At each end of a screed's lower cross member sits a small box that holds a lift rod's foot. This part is the box's inner side, and ties it to the cross tube. Take the head's pitch axis as datum.

On one face the 50 mm square tube butts, its centre 130 forward and 71 up. On the other stand the box's two 8 mm walls, from 18 below to 42 above, with outer faces 62 forward and 42 back. A pivot pin for the head comes in on the axis from the tube's side, with an M12 thread 15 long. Nothing may stick out into the box, where a block swings.

The pitch cylinder pulls on the tube 275 forward of the axis, and this end takes 3.2 kN of it. Outdoors, in wet concrete. 300 a year.

I cut it from 15 mm S355. That thickness takes the whole M12 thread and lets it end flush, clear of the swinging block. The hole is drilled and tapped after laser cutting.

Behind, the outline follows the box walls, from 18 below to 42 above the axis. In front it rises to surround the tube, with at least 8 mm to spare at either side and more above and below, so a fillet weld can run all round.

The weakest section is at the box's front wall, where the plate is 60 high. There 3.2 kN × 0.213 m = 0.68 kN m, on a modulus of 9 cm³, gives 75 MPa. The corners in front are rounded, and the thread is masked when the plate is painted.

CAD program (FreeCAD, mm):

```python
"""Inner cheek."""

import FreeCAD as App
import Part
from FreeCAD import Vector

X = Vector(1, 0, 0)
YOKE_TUBE = 50
YOKE_Y = -130
YOKE_Z = 71
FOOT_CHEEK_T = 15
FOOT_FRONT = -62
FOOT_BACK = 42
FOOT_LOW = -18
FOOT_HIGH = 42


def plate(x, points, t):
    """A plate along X from a closed outline. A third number in a point rounds that corner."""
    corners = [Vector(x, p[0], p[1]) for p in points]
    solid = Part.Face(Part.makePolygon(corners + corners[:1])).extrude(X * t)
    for u, v, size in (p for p in points if len(p) > 2):
        middle = Vector(x + t / 2, u, v)
        edges = [e for e in solid.Edges if e.CenterOfMass.distanceToPoint(middle) < 0.001]
        solid = solid.makeFillet(size, edges)
    return solid


front, back = YOKE_Y - YOKE_TUBE / 2 - 8, YOKE_Y + YOKE_TUBE / 2 + 8
cheek = plate(-FOOT_CHEEK_T / 2, [(FOOT_BACK, FOOT_LOW), (FOOT_BACK, FOOT_HIGH), (FOOT_FRONT, FOOT_HIGH, 10),
                                  (back, YOKE_Z + 48, 8), (front, YOKE_Z + 54, 8),
                                  (front, YOKE_Z - 38, 10), (FOOT_FRONT - 5, FOOT_LOW, 5)], FOOT_CHEEK_T)
cheek = cheek.cut(Part.makeCylinder(12 / 2, FOOT_CHEEK_T, Vector(-FOOT_CHEEK_T / 2, 0, 0), X))

result = cheek
Part.show(result)
```
